Top closure of a spring-loaded tap, unscrewed for cleaning. Heights are from the top face of the tap's barrel.

- Barrel: 20.6 mm female thread, 16 an inch, down to −7.4 mm; then a 19 mm bore to a shelf at −10 mm, which has a 16.4 mm hole.
- On the shelf lies the rim of a rubber cup, 2 mm thick, to be clamped by 20 %. The cup's wall hangs below, 14.5 mm inside.
- A stem, 9 mm in diameter with flats 7 mm apart, slides up by 4 mm and must not turn. Its 12.1 mm collar has its top at −14 mm when shut.
- A spring, 11.8 mm across, stands on that collar and pushes up at the datum plane with 22 to 39 N. It must not touch the cup.
- A lever's foot, 16 mm wide, rocks on a flat face at +3 mm. The lever is pinned to the stem, and must point along the tap's inlet toward the tank when the closure is screwed home.
- Dry side; 121 °C steam; 20,000 a year.

A single PP moulding closes the barrel, clamps the cup, guides the stem and serves as the lever's track.

The 3 mm roof has its underside at the datum, where the spring bears, and its flat top at +3 mm for the foot. Its hole follows the stem's section with 0.1 mm of play a side, so the flats key it.

The clamping land is at −8.4 mm, 1.6 mm above the shelf, which squeezes the 2 mm rim by 20 %. The flange meets the barrel at that point, so a user cannot overdo it. From the land a sleeve runs down to −16 mm. Its 12.2 mm bore guides collar and spring, and its wall keeps the wire off the cup.

The thread is 5 mm long and formed by two slides; the core forms the land without a seam. The thread's start is set so that the hole's flats lie along the inlet when the flange is home. The stem fits the hole either way round, so the lever must be pinned on the side that then faces the tank; only the thread's start tells the two sides apart. Two flats, 22 mm apart, suit fingers or a spanner.

The model, in FreeCAD:

```python
"""Bonnet. A screw plug that clamps the cup's rim. Its roof keys the stem; its sleeve guides the collar and shields the cup.

Heights here are from the axis of the tap's inlet, 18 mm below the top face of the barrel."""

import math

import FreeCAD as App
import Part
from FreeCAD import Vector

BONNET_R, BONNET_TOP, BONNET_T = 12.4, 21, 3
BONNET_AF = 22
BONNET_D = 20.6
BONNET_FOOT = 13
SLEEVE_R, SLEEVE_BORE, SLEEVE_END = 7.25, 12.2, 2
SHELF_Z = 8
SHELF_R = 9.5
CUP_RIM = 2
RIM_SQUEEZE = 0.4
STEM_D = 9
STEM_FLATS = 7
FIT = 0.1  # play a side where moulded pieces run
BARREL_TOP = BONNET_TOP - BONNET_T
LAND_Z = SHELF_Z + CUP_RIM - RIM_SQUEEZE


def outline(*corners):
    """Makes a face on the XZ plane from a polygon; a third number rounds that corner."""
    points = [Vector(corner[0], 0, corner[1]) for corner in corners]
    bends = []  # start, middle and end of each corner
    for i, corner in enumerate(corners):
        point = points[i]
        if len(corner) < 3:
            bends.append((point, None, point))
            continue
        radius = corner[2]
        back = (points[i - 1] - point).normalize()
        ahead = (points[(i + 1) % len(points)] - point).normalize()
        half = back.getAngle(ahead) / 2
        reach = radius / math.tan(half)
        inward = (back + ahead).normalize()
        middle = point + inward * (radius / math.sin(half) - radius)
        bends.append((point + back * reach, middle, point + ahead * reach))
    edges = []
    for i, (start, middle, end) in enumerate(bends):
        edges.append(Part.LineSegment(bends[i - 1][2], start).toShape())
        if middle is not None:
            edges.append(Part.Arc(start, middle, end).toShape())
    return Part.Face(Part.Wire(edges))


nose = SHELF_R - 0.2
profile = outline((0, BONNET_TOP), (BONNET_R, BONNET_TOP, 0.8), (BONNET_R, BARREL_TOP), (BONNET_D / 2, BARREL_TOP), (BONNET_D / 2, BONNET_FOOT),
                  (nose, BONNET_FOOT - 1), (nose, LAND_Z), (SLEEVE_R, LAND_Z, 0.3), (SLEEVE_R - 0.1, SLEEVE_END, 0.3),
                  (SLEEVE_BORE / 2 + 0.15, SLEEVE_END, 0.3), (SLEEVE_BORE / 2, BARREL_TOP), (0, BARREL_TOP))
bonnet = profile.revolve(Vector(0, 0, 0), Vector(0, 0, 1), 360)

keyhole = Part.makeCylinder(STEM_D / 2 + FIT, BONNET_T, Vector(0, 0, BARREL_TOP))
keyhole = keyhole.common(Part.makeBox(2 * STEM_D, STEM_FLATS + 2 * FIT, BONNET_T,
                                      Vector(-STEM_D, -STEM_FLATS / 2 - FIT, BARREL_TOP)))
bonnet = bonnet.cut(keyhole)

flats = Part.makeBox(4 * BONNET_R, BONNET_AF, 4 * BONNET_TOP,
                     Vector(-2 * BONNET_R, -BONNET_AF / 2, -2 * BONNET_TOP))
bonnet = bonnet.common(flats).removeSplitter()

result = bonnet
Part.show(result)
```
